- Carries one section of a linear motor's magnet track and returns the flux beneath it. Two sections lie end to end.
- Datum: middle of the section, on the base's milled bed. The bed is 61 wide.
- Magnets: 14 blocks, 35 × 9 × 3, 1.3 T remanence, bonded on top at a pitch of 12 with poles alternating, the first at the − end with its north pole up. Their top faces must lie 8 above the bed, and the pitch must carry on across the joint.
- Base threads: M4 at −66, −6 and +54 along the track, 25.5 each side of centre.
- A section fitted back to front would break the pole order.
- A coil unit with iron 104 long passes above and pulls upward with about 450 N.
- Room air, 5 to 40 °C; 800 a year.

Magnets 3 thick with their tops at 8 leave 5 for the iron. Half a magnet's flux turns along it: at most 1.3 T × 4.5/5 = 1.2 T, which mild steel carries without saturating.

S235 flat bar is sawn, drilled, ground on both faces for an even air gap, and nickel plated against rust. It is 60 wide, 0.5 clear of the bed's sides.

Fourteen poles take 168, and I make the length 167.6. The 0.4 joint lets the two sections be set to pitch without touching.

The six 4.5 holes follow the base's threads. These are off centre, so a section turned round misses them by 12 in its own place. The one at the track's − end can still be screwed down 12 too far out, as the bed runs on for 17 there; the joint then gapes by 12.4 and lacks a pole. Before the coil unit goes on, check that this section's inner end lies at the middle of the base, not 12 short of it. Between the screw rows the pull lifts the bar by 450 × 51³/(48 × 206,000 × 104 × 5³/12), about 6 µm.

The model, in OpenSCAD:

```openscad
// Back iron.

$fn = 96;

eps = 0.01;

clear_4 = 4.5;  // clearance hole for M4

pole = 12;
poles = 14;
iron_l = pole * poles;
iron_w = 60;
iron_t = 5;
butt_gap = 0.4;
iron_holes = [for (v = [-25.5, 25.5], u = [-66, -6, 54]) [u, v]];  // nearer the north end (−), so that a section fits its own place only one way round

module iron() {
    difference() {
        translate([-(iron_l - butt_gap) / 2, -iron_w / 2, 0])
            cube([iron_l - butt_gap, iron_w, iron_t]);
        for (p = iron_holes)
            translate([p[0], p[1], -eps])
                cylinder(d = clear_4, h = iron_t + 2 * eps);
    }
}

iron();
```
